In a slow hydraulic motor, four of these slide in a drum and seal against the track around it.
- Slots: 10 mm wide, floor 23.5 mm from the axis, with floor corners rounded to 3 mm. Drum radius: 50.9 mm.
- Track: radius 51 mm on its lands and 64 mm on its crests, with ramps between.
- End walls: 61 mm apart.
- Three springs, 6 mm in diameter, press each piece outward, 12, 30.5 and 49 mm above its lower end. Their seats lie 22 mm from the axis; they work between 22 and 35 mm long.
- Oil at 210 bar, peaks of 250, from either side; 15 rpm.
- On a ramp only the springs may press it on the track. On a crest it must seal.
- 200 a year.

On a crest the vane stands 13 mm out of the drum. Oil at 250 bar on that overhang bends a 9.94 mm section by about 140 MPa, which hardened O1 takes easily; its hardness is needed for the rubbing edges. It is milled from flat bar, hardened, ground and lapped.

A length of 27 mm leaves 14 mm in the slot on a crest and about 0.5 mm over the floor on a land. The height of 60.93 mm gives 0.07 mm of end play.

The tip has the crest's own radius, 64 mm, and a half-round groove that splits it into two lips. On a crest both seal. On a ramp one stands clear, and three 3 mm holes carry the pressure there to the root. Oil then balances, and only the springs press.

Spring pockets are 20 mm deep, which gives the 22 mm spring length on a land. Heel chamfers of 2.5 mm clear the rounded slot corners. Two notches let oil from the flanks reach the root.

The model, in build123d:

```python
"""Vane. A balanced vane with two lips. On a ramp one lip stands clear, the holes join the root to the chamber there, and only the springs press.
On a crest both lips seal, oil from the higher side creeps down the flank and through the notches to the root, and the lips bear 3 kN at 30 MPa.
Here x runs outward from the heel of the vane, not from the axis of the motor, and z up from its lower end."""

import math
from build123d import *

RING_H = 61
CAM_D = 128
VANE_W = 10
VANE_L = 27
VANE_HEEL = 2.5
VANE_PLAY, VANE_END_PLAY, VANE_LIP_R = 0.06, 0.07, 1.5  # the end play lies between the end walls
VANE_T, VANE_H = VANE_W - VANE_PLAY, RING_H - VANE_END_PLAY
VANE_GROOVE, VANE_HOLE = 3.2, 3  # half round, between its two lips, and the holes from there to its root
VANE_NOTCH = (6, 7)  # in its heel, wide and deep
SPRING_LEVELS = (12, 30.5, 49)
SPRING_HOLE = 6.5
VANE_POCKET = 20
LOW = (Align.CENTER, Align.CENTER, Align.MIN)
UP = (0, 0, 1)


def drilled(d, depth, at, along, pointed=False, point=118):
    with Locations(Plane(at, z_dir=along)):
        Cylinder(d / 2, depth, align=LOW, mode=Mode.SUBTRACT)
        if pointed:
            with Locations((0, 0, depth)):
                Cone(d / 2, 0, d / 2 / math.tan(math.radians(point / 2)), align=LOW, mode=Mode.SUBTRACT)


NOTCH_LEVELS = [(a + b) / 2 for a, b in zip(SPRING_LEVELS, SPRING_LEVELS[1:])]


def vane_outline(stock=0):
    """The tip has the radius of the crests."""
    with BuildSketch() as vane:
        Rectangle(2 * VANE_L, VANE_T + 2 * stock, align=(Align.MIN, Align.CENTER))
        with Locations((VANE_L - CAM_D / 2, 0)):
            Circle(CAM_D / 2 + stock, mode=Mode.INTERSECT)
        fillet(vane.vertices().filter_by(lambda v: v.X > 1 and abs(v.Y) > 1), VANE_LIP_R + stock)
        chamfer(vane.vertices().group_by(Axis.X)[0], VANE_HEEL + stock)
    return vane.sketch


with BuildPart() as vane:
    extrude(vane_outline(), VANE_H, dir=UP)
    drilled(VANE_GROOVE, VANE_H, (VANE_L, 0, 0), UP)
    for z in SPRING_LEVELS:
        drilled(SPRING_HOLE, VANE_POCKET, (0, 0, z), (1, 0, 0), pointed=True)
        drilled(VANE_HOLE, VANE_L, (0, 0, z), (1, 0, 0))
    with BuildSketch(Plane.XZ):
        with Locations(*[(0, z) for z in NOTCH_LEVELS]):
            SlotOverall(2 * VANE_NOTCH[1], VANE_NOTCH[0])
    extrude(amount=VANE_W, both=True, mode=Mode.SUBTRACT)

result = vane.part
```
